We need a lid for the service opening in a robot's link arm, 400 a year. Fitters reach the elbow's main screws through this opening, and afterwards it has to keep the reducer's oil in.

Take the centre of the opening as datum. The opening is 336 mm across, in a flat milled face that extends to 390 mm. Eight M6 threads, 14 mm deep, lie evenly on a 362 mm circle, the first at 22.5°. The lid also carries two bought oil plugs, M16 x 1.5 with 12 mm of thread and a 21 mm head. One goes above the centre and one below, so that one can vent while the other fills. Outside there is foundry dust, water from washing down and up to 55 °C. The lid carries no load from the arm.

The lid only has to seal and hold two plugs, so a flat plate will do. I laser-cut it from 12 mm aluminium, 384 mm across, which stays inside the milled face. The plugs set the thickness: 12 mm gives their thread its full length without welded bosses.

The seal has to fit between the opening at 336 mm and the screws. I use a 343 x 3 mm O-ring in a groove from 342 to 350 mm, which leaves a 3 mm land inside it. The 7 mm screw holes start at 355 mm, so they stay outside the seal and need none of their own. At 2.3 mm deep, the groove squeezes the cord by 23%.

The plug threads lie 110 mm to one side of the centre and 130 mm to the other, well inside the ring. The groove is milled, the threads are tapped, and the plate is painted.

CAD program (CadQuery, mm):

```python
"""Elbow cover."""

import cadquery as cq

GROOVE_WIDTH, GROOVE_DEPTH = 4, 2.3  # 23% squeeze, 76% fill
PLUG_THREAD = 16
ELBOW_COVER_D = 384
ELBOW_COVER_SHEET = 12
RING_BORE, RING_CORD = 343, 3
ELBOW_PLUGS = [(0, 110), (0, -130)]

middle = RING_BORE + RING_CORD
groove = (
    cq.Workplane("XY")
    .circle((middle + GROOVE_WIDTH) / 2)
    .circle((middle - GROOVE_WIDTH) / 2)
    .extrude(GROOVE_DEPTH)
)

cover = (
    cq.Workplane("XY")
    .circle(ELBOW_COVER_D / 2)
    .extrude(ELBOW_COVER_SHEET)
    .faces(">Z")
    .workplane(origin=(0, 0, ELBOW_COVER_SHEET))
    .polarArray(362 / 2, 22.5, 360, 8)
    .hole(7)
    .pushPoints(ELBOW_PLUGS)
    .hole(PLUG_THREAD)
    .cut(groove)
)

result = cover
```
